As a grinding wheel wears from 200 to 160 mm, the gap between it and the upper edge of its guard's opening grows, and sparks fly out at the user. This part closes the gap to 6 mm or less and is reset by hand.

Datums are the wheel's axis and the inner face of the guard's back wall. The part turns about one M5 screw, which comes through the back wall 90.5 from the axis, 64 degrees above the front. The opening's upper edge is at 45 degrees. The guard's rim has an inner radius of 110.5, give or take 1 for the casting. The wheel lies 10.5 to 35.5 from the back wall; the guard's cover is at 56. Sparks strike it constantly. We build 300 a year.

I want a flap across the wheel's width that swings in on the screw. An angle does it: a tab on the back wall and a flap folded at 90 degrees, laser-cut from 5 mm S235, folded, tapped and painted. The flap reaches to 52, past the wheel and 4 short of the cover. At 5 mm the tab holds its own M5 thread, so no loose nut is needed inside the guard. The hole's edge is only 4.5 from the bend, and folding would pull a hole cut in the flat out of round, so it is drilled and tapped after folding.

The flap's near face is 12 from the pivot, so with a new wheel the gap is 2.5 mm at most. It runs 24 toward the opening. That nose swings on a radius of 26.8 and could come in to 64 from the axis, well past a worn wheel at 80.

Behind the pivot the flap is only 8 long. Its heel swings on 18.8, and 90.5 + 18.8 = 109.3. That clears the rim by 1.2, just more than the casting's scatter.

CAD program (CadQuery, mm):

```python
"""Right tongue.

The origin is the M5 screw's axis at the inner face of the guard's back wall, not the wheel's axis.
x runs toward the rim, y toward the opening and z toward the cover.
"""

import cadquery as cq

SPARK_T, SPARK_TAB, SPARK_W, SPARK_SPANS = 5, (-12, 7), 42, {"left": (-24, 8), "right": (-8, 24)}

side = "right"

t, span = SPARK_T, SPARK_SPANS[side]

# A tab, a bend and its leg, drawn from the side.
tongue = (
    cq.Workplane("XZ", origin=(0, span[0], 0))
    .moveTo(SPARK_TAB[0], 0)
    .lineTo(SPARK_TAB[1], 0)
    .tangentArcPoint((2 * t, 2 * t))
    .vLine(SPARK_W)
    .hLine(-t)
    .vLine(-SPARK_W)
    .tangentArcPoint((-t, -t))
    .lineTo(SPARK_TAB[0], t)
    .close()
    .extrude(span[0] - span[1])
)
tongue = tongue.cut(cq.Workplane("XY").circle(5 / 2).extrude(t))

result = tongue
```
